Behind this cover lie a sealing machine's gears, mains terminals and plugs. A fitter takes it off for service; otherwise it stays shut and lets cooling air in.

The datum is the middle of the opening it closes, in a vertical sheet wall. The opening is 708 mm wide and 168 mm high with 8 mm corner radii. The wall is earthed and has M4 threads at 0 and ±350 mm across, 92 mm above and below the middle. The cover may reach 400 mm to each side and 120 mm up and down.

An 80 mm fan stands inside, centred 20 mm above the middle and 19 mm to one side. The ring between its hub and frame is about 35 cm², and it should get at least twice that as open area. No finger may get in. The cover is handled by its edges and wiped daily. 800 a year.

A flat plate is enough, since the wall behind it is flat. It is 740 x 200 mm, overlapping the opening by 16 mm all round, with 6 mm corner radii for the hands. I take 1.5 mm DC01, laser-cut and powder-coated. It weighs about 1.6 kg.

Six 4.5 mm holes match the wall's M4 threads, 8 mm in from the long edges. The powder coat would insulate the cover from the earthed wall, and a loose mains wire could then make it live. So each screw gets a serrated M4 washer under its head, which cuts through the coat to the steel and earths the cover through the screw.

The air comes through slots 3.5 mm wide, too narrow for a finger. Each is 58 mm long. Six rows of seven give 42 slots, with 36 round holes of 3.5 mm between them. A slot is about 200 mm² and a hole 9.6 mm², so the open area is 88 cm², two and a half times the fan's ring. The rows run from the middle to 50 mm above it, level with the fan, and the lower half stays closed.

CAD program (CadQuery, mm):

```python
"""Service cover."""

import cadquery as cq

SIDES = (-1, 1)  # below and above the middle
SHEET = 1.5
CLEAR = {3: 3.4, 4: 4.5, 5: 5.5, 6: 6.6, 8: 9, 10: 11, 12: 13}  # clearance holes
VENT_L, VENT_W, VENT_PITCH, VENT_ROW = 58, 3.5, 86, 10
SERVICE_L = 740
SERVICE_H = 200
SERVICE_SCREWS = [(x, s * (SERVICE_H / 2 - 8)) for x in (-350, 0, 350) for s in SIDES]  # serrated washers under their heads earth the cover

result = (
    cq.Workplane("XZ")
    .rect(SERVICE_L, SERVICE_H)
    .extrude(-SHEET)
    .edges("|Y")
    .fillet(6)
    .pushPoints(SERVICE_SCREWS)
    .circle(CLEAR[4] / 2)
    .cutBlind(-SHEET)
    # Six rows of slots, with round holes between them
    .center(0, 2.5 * VENT_ROW)
    .rarray(VENT_PITCH, VENT_ROW, 7, 6)
    .slot2D(VENT_L, VENT_W)
    .cutBlind(-SHEET)
    .rarray(VENT_PITCH, VENT_ROW, 6, 6)
    .circle(VENT_W / 2)
    .cutBlind(-SHEET)
)
```
